- The pedal must give one stroke even if held. This pawl pushes the trip lever down, until the clutch pin's head knocks it off.
- Datum: the pawl's pivot, pedal up, seen from the front. It is a 12 mm dowel on the pull lever, in a 25.8 mm gap between two plates.
- Trip lever's tooth: flat top 37 below, from 2 left to 12 right.
- Stop: a 12 mm dowel 22 right, 13 up.
- Spring: 18 mm outside, pushing up from 62 below, 30 right.
- Pedal down: both levers turn 9° anticlockwise together, which puts the clutch's axis 149 left and 55 above the pawl's pivot. The head then comes upward within the gap, reaching 124 mm from that axis, at 0.124 × 3.17 = 0.4 m/s. It must strike the pawl, then pass.
- Load on the tooth: 140 N × 87/114 = 107 N, plus friction.
- Quantity: 200 a year, in greasy dust.

Being pushed must not dislodge the pawl, but a light knock must. Both depend on the foot.

- **Sole:** it is an arc of 36.5 mm radius about the pivot, so the tooth's push runs through the pivot and cannot turn the pawl. It leaves 0.5 mm over the tooth at rest.
- **Grip:** the foot reaches 3 mm right and overlaps the tooth by 5 mm. A turn of about 8° frees it.
- **Tail:** 12 mm wide, its tip is 61 mm from the pivot. With the pedal down it stands about 17 mm inside the head's path, and a 26° turn takes it out.
- **Arm:** 14 mm high, it meets the stop dowel above and has an 18.5 mm seat for the spring below.
- **Thickness:** 25.4 mm leaves 0.2 mm on each side.

I mill it from a plasma-cut blank of 42CrMo4. Foot and tail are induction hardened, as one rubs and the other is struck. The bore is honed to 12.06 mm.

The model, in build123d:

```python
"""Trip pawl. An eighth of a turn into the stroke the clutch pin's head strikes the tail and swings the foot off the trip lever's tooth.
The lever springs back and draws the pin at the top; the foot finds the tooth again only when the pedal is let up."""

import math
from build123d import *

def polar(radius, angle, about=(0, 0)):
    return about[0] + radius * math.cos(math.radians(angle)), about[1] + radius * math.sin(math.radians(angle))


T25 = 25.4
PIN_PLAY = 0.06
LEVER_Y = (292, 292 + T25)
LEVER_T = LEVER_Y[1] - LEVER_Y[0]
TOOTH_TOP = 997
PAWL_PIVOT = (160, 1034)
PAWL_HUB_D = 26
PAWL_FOOT_X = (-9, 3)
PAWL_GAP = 0.5
PAWL_FILLET = 4
PAWL_TAIL, PAWL_ARM = (55, 124, 12), (42, 14)  # length, direction, width; length, width
STOP_DOWEL_D = 12
PAWL_SEAT = (18.5, 3)
WIRE_X = 190


def tangent_angle(a, b):
    """Outward direction of the straight that runs anticlockwise from circle a to circle b."""
    return math.degrees(math.atan2(b[1] - a[1], b[0] - a[0]) - math.acos((a[2] - b[2]) / math.dist(a[:2], b[:2])))


UP = (0, 0, 1)
REAR = (0, 1, 0)
ON_FLOOR = (Align.CENTER, Align.CENTER, Align.MIN)
CUT = Mode.SUBTRACT


def outline(points):
    """A face through corners (x, y) or (x, y, radius)."""
    corners = [p[:2] for p in points]
    if sum(a[0] * b[1] - a[1] * b[0] for a, b in zip(corners, corners[1:] + corners[:1])) < 0:
        corners.reverse()
    with BuildSketch() as sketch:
        Polygon(*corners, align=None)
        for x, y, radius in (p for p in points if len(p) == 3):
            fillet(sketch.vertices().sort_by_distance((x, y, 0))[0], radius)
    return sketch.sketch


def oblong(x0, x1, y0, y1, radius=None):
    return outline([(x, y, radius) if radius else (x, y) for x, y in ((x0, y0), (x1, y0), (x1, y1), (x0, y1))])


def wrap(circles, grow=0):
    """The face inside a band laid round circles (x, y, radius), which are listed anticlockwise."""
    leaves = [tangent_angle(a, b) for a, b in zip(circles, circles[1:] + circles[:1])]
    with BuildSketch() as sketch:
        with BuildLine():
            for k, (circle, following) in enumerate(zip(circles, circles[1:] + circles[:1])):
                arc = (leaves[k] - leaves[k - 1]) % 360
                ThreePointArc(*[polar(circle[2] + grow, leaves[k - 1] + arc * share, circle) for share in (0, 0.5, 1)])
                Line(polar(circle[2] + grow, leaves[k], circle), polar(following[2] + grow, leaves[k], following))
        make_face()
    return sketch.sketch


def slot(a, b, width):
    return wrap([(*a, width / 2), (*b, width / 2)])


def at_level(points, z):
    return [(x, y, z) for x, y in points]


def drill(mouths, way, diameter, depth):
    with Locations(*[Plane(mouth, z_dir=way) for mouth in mouths]):
        Cylinder(diameter / 2, depth, align=ON_FLOOR, mode=CUT)


def holes(points, diameter, z0, z1):
    drill(at_level(points, z0), UP, diameter, z1 - z0)


(length, direction, width), sole = PAWL_TAIL, PAWL_PIVOT[1] - TOOTH_TOP - PAWL_GAP
with BuildPart() as pawl:
    with BuildSketch() as face:
        Circle(sole)  # the sole is struck from the pivot, so the pull can't swing it off
        add(oblong(*PAWL_FOOT_X, -2 * sole, 0), mode=Mode.INTERSECT)
        Circle(PAWL_HUB_D / 2)
        add(slot((0, 0), polar(length, direction), width))
        add(oblong(0, PAWL_ARM[0], -PAWL_ARM[1] / 2, PAWL_ARM[1] / 2, 2))
        fillet([corner for corner in face.vertices() if Vector(corner).length < PAWL_HUB_D / 2 + 0.01], PAWL_FILLET)
    extrude(amount=LEVER_T)
    holes([(0, 0)], STOP_DOWEL_D + PIN_PLAY, 0, LEVER_T)
    drill([(WIRE_X - PAWL_PIVOT[0], -PAWL_ARM[1] / 2, LEVER_T / 2)], REAR, *PAWL_SEAT)

result = pawl.part
```
